Each rotor of a toy quadcopter needs a holder that keeps a 7 x 20 mm motor and the rotor's two bronze bushes (4 mm outside, 3 mm long) parallel and 11.2 mm apart, for gears of module 0.35. With the rotor's axis as origin, x outward and height 0 at the cover above, the motor stands at x -11.2 with its front face at -6.9, its 4 mm pinion below it; the bushes' outer faces lie at -5.8 and 11.1, and the wheel's teeth reach up to -8.4. The shell below offers seats at height -1: two at (-11.8, ±7.3), with 3.1 mm sockets 0.8 mm deep and 1.4 mm screws passing up, and a ledge from x 10.4; the cover presses down over all three and has an 8.2 mm wide window round the rotor. Loads are 0.4 N of lift and 11 mN m with a blocked propeller, while the motor gives off 0.6 W; 800,000 a year.

One moulding sets the centre distance, so no fit between other pieces can disturb the mesh. PA6 with 30% glass is stiff and stands the motor's heat.

- **Seating.** A 1 mm plate rests on two ears and a nose. Three points cannot rock, and 2.9 mm spigots on the ears locate it.
- **Motor seat.** The lowest 3 mm grip the can at 6.94 mm. Above that the bore opens for draft, and three crush ribs keep the motor upright. A floor 0.8 mm thick is the shoulder, with a 5 mm hole for the pinion.
- **Cooling.** The cup ends at 1.5 mm height, with a half shield to 5 mm on the rotor's side, so the upper can stays bare to the air.
- **Bearing tower.** It is about 5.7 mm across and passes the window. Each bush seat is 3.96 mm wide and leaves the bush 0.3 mm proud, so only bronze rubs.
- **Webs.** Ribs 0.8 mm thick tie cup, tower and nose.

The model, in CadQuery:

```python
"""Carrier. One moulding holds motor and bushes, and so the gears' centre distance. It sits on two ears and a nose. The origin is on the rotor's axis."""

import math
import cadquery as cq

DRAFT = 0.6
CORNER_R = 0.45
SNUG = 0.1
CLEAR_D = 1.6
NEST = 0.8
POD_SCREW = (-11.8, 7.3)
EAR_T = 1.0
SPIGOT_D = 2.9
NOSE_X = 12
NOSE_W = 3.4
LEDGE_X = 10.4
MODULE = 0.35
PINION_TEETH = 9
GEAR_TEETH = 55
MOTOR_X = -MODULE * (PINION_TEETH + GEAR_TEETH) / 2
MOTOR_D = 7
MOTOR_Z = -6.9
PINION_D = 4
GEAR_Z = -10.4
SHAFT_L = 24.2
KNURL_L = 3.5
BORE_FLOOR = 0.8
BUSH_D = 4
BUSH_L = 3
BUSH_PROUD = 0.3
END_PLAY = 0.3
SHAFT_Z = GEAR_Z + BORE_FLOOR
DRIVER_Z = SHAFT_Z + SHAFT_L - KNURL_L
BUSH_Z = (SHAFT_Z + KNURL_L + END_PLAY, DRIVER_Z - BUSH_L)
SOCKET_D, SOCKET_TOP, SHIELD_TOP, SOCKET_FLOOR, TOWER_D, NECK_R = 8.9, 1.5, 5, 0.8, 5.6, 1.5
BUSH_PRESS, SEAT_PRESS, SEAT_LAND, CRUSH_RIBS, CRUSH_W = 0.04, 0.06, 3, 3, 1.2


def both(x, y):
    return (x, y), (x, -y)


def peg(d, start, end, draft=DRAFT):
    """A boss or core pin along z: d across at start, growing toward end by its draft."""
    length = abs(end - start)
    end_r = d / 2 + length * math.tan(math.radians(draft))
    return cq.Workplane(obj=cq.Solid.makeCone(d / 2, end_r, length, cq.Vector(0, 0, start), cq.Vector(0, 0, end - start)))


def rod(d, start, end):
    return cq.Workplane(origin=(0, 0, start)).circle(d / 2).extrude(end - start)


def rib(length, width, start, end, draft=DRAFT):
    """A rib along z: length by width at start, growing toward end by its draft."""
    grow = 2 * abs(end - start) * math.tan(math.radians(draft))
    return (
        cq.Workplane(origin=(0, 0, start))
        .rect(length, width)
        .workplane(offset=end - start)
        .rect(length + grow, width + grow)
        .loft(ruled=True)
    )


def shrunk(d, end):
    return d - 2 * abs(end + EAR_T / 2) * math.tan(math.radians(DRAFT))


CARRIER_LOW, TOWER_ENDS = MOTOR_Z - SOCKET_FLOOR, (BUSH_Z[0] + BUSH_PROUD, BUSH_Z[1] + BUSH_L - BUSH_PROUD)

# above its land the seat opens for draft, but for the crush ribs that keep the motor upright
crush_ribs = (
    cq.Workplane(origin=(0, 0, MOTOR_Z))
    .polarArray(MOTOR_D / 2, 0, 360, CRUSH_RIBS)
    .rect(2, CRUSH_W)
    .extrude(SOCKET_TOP - 0.5 - MOTOR_Z)
)
relief = peg(MOTOR_D - SEAT_PRESS, MOTOR_Z + SEAT_LAND, SHIELD_TOP + 1).cut(crush_ribs)

# the can's upper half is bare to the rotor's wash
shield = peg(shrunk(SOCKET_D, SHIELD_TOP), SHIELD_TOP, SOCKET_TOP).intersect(
    rib(10, 12, SHIELD_TOP, SOCKET_TOP, 2).translate((5, 0, 0))
)
motor_cup = (
    peg(shrunk(SOCKET_D, CARRIER_LOW), CARRIER_LOW, -EAR_T / 2)
    .union(peg(shrunk(SOCKET_D, SOCKET_TOP), SOCKET_TOP, -EAR_T / 2))
    .union(shield)
    .translate((MOTOR_X, 0, 0))
)

low, high = TOWER_ENDS
tower = peg(shrunk(TOWER_D + 0.2, low), low, -EAR_T / 2).union(peg(shrunk(TOWER_D + 0.2, high), high, -EAR_T / 2))

# from the cup to the tower, and a gusset on to the nose
gusset = (
    cq.Workplane("XZ")
    .polyline([
        (TOWER_D / 2 - 0.5, -EAR_T / 2),
        (TOWER_D / 2 - 0.5, -4.5),
        (LEDGE_X - 0.7, -EAR_T - 0.8),
        (LEDGE_X - 0.4, -EAR_T / 2),
    ])
    .close()
    .extrude(0.4, both=True)
)
webs = (
    rib(6, 0.8, -5, -EAR_T / 2)
    .union(rib(6, 0.8, 4.5, -EAR_T / 2))
    .translate(((MOTOR_X + SOCKET_D / 2 - TOWER_D / 2) / 2, 0, 0))
    .union(gusset)
)

ears = (
    cq.Workplane(origin=(POD_SCREW[0], 0, -EAR_T))
    .slot2D(2 * POD_SCREW[1] + 4.2, 4.2, 90)
    .extrude(EAR_T)
)
nose = (
    cq.Workplane(origin=(0, 0, -EAR_T))
    .box(NOSE_X, NOSE_W, EAR_T, centered=(False, True, False))
    .edges("|Z")
    .fillet(0.8)
)
plate = (
    cq.Workplane(origin=((MOTOR_X + 5) / 2, 0, -EAR_T))
    .slot2D(5 - MOTOR_X + SOCKET_D - 0.6, SOCKET_D - 0.6)
    .extrude(EAR_T)
    .union(ears)
    .union(nose)
)
necks = (*both(MOTOR_X + 2, SOCKET_D / 2), *both(NOSE_X - 3, NOSE_W / 2))  # where ears and nose leave the plate
plate = plate.newObject(
    [plate.edges(cq.selectors.NearestToPointSelector((x, y, -EAR_T / 2))).val() for x, y in necks]
).fillet(NECK_R)

# round the long inside corners, where one feature runs into another
outlines = cq.Compound.makeCompound(
    [edge for feature in (plate, motor_cup, tower, webs) for edge in feature.edges().vals()]
)


def is_joint(edge):
    middle = cq.Vertex.makeVertex(*edge.positionAt(0.5).toTuple())
    return edge.Length() > 2 * EAR_T and middle.distance(outlines) > 0.001


carrier = plate.union(motor_cup).union(tower).union(webs).edges().filter(is_joint).fillet(CORNER_R)

spigot = rod(SPIGOT_D, 0.25 - EAR_T - NEST, -EAR_T).union(
    peg(SPIGOT_D - 0.5, -EAR_T - NEST, 0.25 - EAR_T - NEST, 45)
)
for x, y in both(*POD_SCREW):
    carrier = carrier.union(spigot.translate((x, y, 0))).cut(rod(CLEAR_D, -2, 0).translate((x, y, 0)))

# the seat of a 7 mm motor, with its lead-in
seat = rod(MOTOR_D - SEAT_PRESS, MOTOR_Z, SHIELD_TOP).union(
    peg(MOTOR_D + SNUG, SHIELD_TOP - 0.3, SHIELD_TOP + 0.1, 15)
)
carrier = (
    carrier.cut(seat.translate((MOTOR_X, 0, 0)))
    .cut(relief.translate((MOTOR_X, 0, 0)))
    .cut(rod(PINION_D + 1, CARRIER_LOW, MOTOR_Z).translate((MOTOR_X, 0, 0)))
)

for end, way in zip(TOWER_ENDS, (1, -1)):
    bush_seat = rod(BUSH_D - BUSH_PRESS, end, end + way * (BUSH_L - BUSH_PROUD)).union(
        peg(BUSH_D - BUSH_PRESS, end + way * 0.15, end - way * 0.05, 45)
    )
    carrier = carrier.cut(bush_seat).cut(peg(3.1, -EAR_T / 2, end))

result = carrier
```
